The output member of a micro servo turns the user's horn and the angle sensor. 100,000 a year; −20 to +60 °C.

Datum: underside of its wheel, on the axis; z up, x towards the pinion with the part at mid-travel, mm.

- Driven by an 11-tooth pinion at 37:11: module 0.25, 20°, shift +0.45, centre distance 6.0, z −0.25 to 2.55. Room Ø10.
- Ball bearing 5 × 8 × 2, underside at z 4.25, lowered over the finished part; takes upward pull.
- Case top at z 7.05. Above it the horn: 20-tooth spline, Ø4.8 over Ø4.3, 3 long, M2 screw on the axis.
- Sensor shaft from below: Ø1.5, end at z 3.6, slit, 1.2 across a flat 2.15 long that faces +x. No lost motion; it also supports the part sideways and takes downward push.
- Case stops between z 2.55 and 4.25, from radius 4.04 to 5.0, 100° either side of centre, which is at −x.
- 0.275 N m at stall, 27.5 N sideways at the horn.

Gear, journal, spline and stop tab are one piece, so no joint carries the 0.275 N m. It is moulded in 16MnCr5. The teeth are case-hardened, while journal and thread stay soft to be turned and tapped. Nickel plating protects the exposed spline.

The 37-tooth wheel is 2.3 mm thick, because 60 N acts at its 4.625 mm pitch radius. A 5.8 mm hub rises to 0.15 mm below the bearing and pushes only on its inner ring. The journal is 4.99 mm and the spline is smaller, so the bearing slides on from above.

The tab is 1.4 mm wide and reaches out to 4.9 mm, since the stops begin only at 4.04 mm.

The sensor's socket is 3.6 mm deep. Its first 2.8 mm are round, at 1.51 mm, and take the bending. The last 0.8 mm has a flat 0.015 mm tight, which springs the slit shaft and removes lost motion. The socket's floor takes a downward push. Almost 1 mm of steel remains between it and the screw's drilled hole.

The part in build123d (millimetres):

```python
"""Output gear. The solid stands on the brief's datum; the constants ending in _Z and _TOP are heights above the case's deck, 3.45 below it."""

import math
from collections import namedtuple
from build123d import *

Stage = namedtuple("Stage", "module pinion wheel shift backlash")
STAGES = [Stage(0.2, 9, 45, 0.38, 0.04), Stage(0.2, 12, 48, 0.4, 0.04), Stage(0.25, 12, 36, 0.45, 0.03), Stage(0.25, 11, 37, 0.45, 0.03)]
PRESSURE_ANGLE, ADDENDUM, DEDENDUM, LONGER, ROOT_ROUND = 20.0, 1.0, 1.25, 0.15, 0.2  # the last four in modules
THRUST_H = 0.2
GEAR_GAP = 0.25
WHEEL_T = [0.6, 0.7, 1.2]
WHEEL_Z = [THRUST_H + sum(WHEEL_T[:k]) + k * GEAR_GAP for k in range(3)]
OUTPUT_Z, OUTPUT_T = WHEEL_Z[2] + WHEEL_T[2] + GEAR_GAP, 2.3
CEILING_Z, END_PLAY, IDLE_PLAY = 7.7, 0.15, 0.1  # the stop tab ends the idle play below the hub's top
GEAR_CHAMFER = 0.1
DISC_Z = 10.5
BEARING_BORE = 5.0
SPLINE_D, SPLINE_ROOT_D, SPLINE_TEETH, SPLINE_L, SPLINE_CREST_R = 4.8, 4.3, 20, 3.0, 0.2  # 20-tooth micro servo horn
HORN_SCREW_D, HORN_MOUTH_D = 2.0, 2.4  # M2 horn screw
HORN_THREAD_L, HORN_CORE_D, HORN_CORE_L, DRILL_POINT = 4.0, 1.6, 5.0, 0.3
SPLINE_CHAMFER, JOURNAL_CHAMFER = 0.15, 0.08
HUB_D, JOURNAL_PLAY = 5.8, 0.01  # the journal slides into the bearing
HUB_TOP = CEILING_Z - END_PLAY
TAB_W, TAB_TOP, TAB_REACH = 1.4, HUB_TOP - IDLE_PLAY, 4.9  # the stop tab
SOCKET_DEPTH, SOCKET_FLAT_L, SOCKET_PLAY, SOCKET_GRIP = 3.6, 0.8, 0.01, 0.015  # dry; the flat springs the shaft's slit end with 12 N and leaves no lost motion
POT_SHAFT_D = 1.5
POT_FLAT = 1.2
SOCKET_FLAT = POT_FLAT - SOCKET_PLAY - SOCKET_GRIP
ON_FLOOR = (Align.CENTER, Align.CENTER, Align.MIN)
HANGING = (Align.CENTER, Align.CENTER, Align.MAX)
UNDERSIDE = Plane((0, 0, 0), z_dir=(0, 0, -1))


def level(z):
    return Plane.XY.offset(z)


def polar(radius, angle):
    return radius * math.cos(angle), radius * math.sin(angle)


def top_edges(part):
    return part.edges().group_by(Axis.Z)[-1]


def gear_outline(module, teeth, shift, addendum=ADDENDUM, dedendum=DEDENDUM, backlash=0.0):
    """Involute spur teeth with round roots, with one tooth on +x."""
    alpha, pitch_r = math.radians(PRESSURE_ANGLE), module * teeth / 2
    base_r, tip_r, root_r = pitch_r * math.cos(alpha), pitch_r + (shift + addendum) * module, pitch_r + (shift - dedendum) * module
    foot_r = root_r + ROOT_ROUND * module
    if abs(base_r - foot_r) < module / 20:
        foot_r = base_r
    thickness = module * (math.pi / 2 + 2 * shift * math.tan(alpha)) - backlash

    def half_angle(r):
        roll = math.acos(min(base_r / r, 1))
        return thickness / (2 * pitch_r) + math.tan(alpha) - alpha - math.tan(roll) + roll

    start_r = max(foot_r, base_r)
    radii = [start_r + (tip_r - start_r) * f for f in (0, 0.1, 0.3, 0.6, 1)]
    step = 2 * math.pi / teeth
    with BuildSketch() as outline:
        with BuildLine():
            for middle in (k * step for k in range(teeth)):
                for side in (-1, 1):
                    Spline([polar(r, middle + side * half_angle(r)) for r in radii])
                    if start_r > foot_r:
                        Line(*[polar(r, middle + side * half_angle(r)) for r in (foot_r, start_r)])
                ThreePointArc([polar(tip_r, middle + side * half_angle(tip_r)) for side in (-1, 0, 1)])
                ThreePointArc(polar(foot_r, middle + half_angle(foot_r)), polar(root_r, middle + step / 2), polar(foot_r, middle + step - half_angle(foot_r)))
        make_face()
    return outline.sketch


def wheel_outline(stage):
    return gear_outline(stage.module, stage.wheel, -stage.shift, addendum=ADDENDUM + LONGER, backlash=stage.backlash)


def spline_outline():
    """The horn spline: V teeth with rounded crests."""
    radii = (SPLINE_D / 2 + SPLINE_CREST_R / 2, SPLINE_ROOT_D / 2)
    with BuildSketch() as spline:
        Polygon(*[polar(radii[k % 2], k * math.pi / SPLINE_TEETH) for k in range(2 * SPLINE_TEETH)], align=None)
        fillet(spline.vertices().sort_by_distance((0, 0, 0))[SPLINE_TEETH:], SPLINE_CREST_R)
    return spline.sketch


def shaft_end_outline(diameter, flat, play=0.0):
    """The section of a D-shaft, flat across its flat, which faces +x."""
    with BuildSketch() as end:
        Circle((diameter + play) / 2)
        with Locations((flat - (diameter - play) / 2, 0)):
            Rectangle(diameter, 2 * diameter, align=(Align.MIN, Align.CENTER), mode=Mode.SUBTRACT)
    return end.sketch


hub_top, shoulder, top = HUB_TOP - OUTPUT_Z, DISC_Z - OUTPUT_Z, DISC_Z + SPLINE_L - OUTPUT_Z
with BuildPart() as gear:
    extrude(wheel_outline(STAGES[3]), amount=OUTPUT_T)
    # Hub under the bearing's inner ring, journal and spline
    Cylinder(HUB_D / 2, hub_top, align=ON_FLOOR)
    Cylinder((BEARING_BORE - JOURNAL_PLAY) / 2, shoulder, align=ON_FLOOR)
    chamfer(top_edges(gear), JOURNAL_CHAMFER)
    extrude(level(shoulder) * spline_outline(), amount=SPLINE_L)
    with BuildSketch(Plane.XZ):
        Polygon((SPLINE_D / 2 - SPLINE_CHAMFER, top), (SPLINE_D / 2 + SPLINE_CHAMFER, top - 2 * SPLINE_CHAMFER), (SPLINE_D / 2 + SPLINE_CHAMFER, top), align=None)
    revolve(axis=Axis.Z, mode=Mode.SUBTRACT)
    # Stop tab, opposite the last pinion at the middle of the travel
    with BuildSketch(level(OUTPUT_T)):
        Rectangle(TAB_REACH, TAB_W, align=(Align.MAX, Align.CENTER))
        Circle(TAB_REACH, mode=Mode.INTERSECT)
    extrude(amount=TAB_TOP - OUTPUT_Z - OUTPUT_T)
    # Thread for the horn screw
    with Locations((0, 0, top)):
        CounterSinkHole(HORN_SCREW_D / 2, HORN_MOUTH_D / 2, HORN_THREAD_L, 90)
        Cylinder(HORN_CORE_D / 2, HORN_CORE_L, align=HANGING, mode=Mode.SUBTRACT)
    with Locations((0, 0, top - HORN_CORE_L)):
        Cone(0, HORN_CORE_D / 2, DRILL_POINT * HORN_CORE_D, align=HANGING, mode=Mode.SUBTRACT)
    # Socket for the potentiometer's shaft: the round mouth takes the bending, the flat turns the wiper, the floor takes a push on the spline
    extrude(shaft_end_outline(POT_SHAFT_D, SOCKET_FLAT, SOCKET_PLAY), amount=SOCKET_DEPTH, mode=Mode.SUBTRACT)
    with Locations(UNDERSIDE):
        CounterSinkHole((POT_SHAFT_D + SOCKET_PLAY) / 2, POT_SHAFT_D / 2 + GEAR_CHAMFER, SOCKET_DEPTH - SOCKET_FLAT_L, 90)

result = gear.part
```
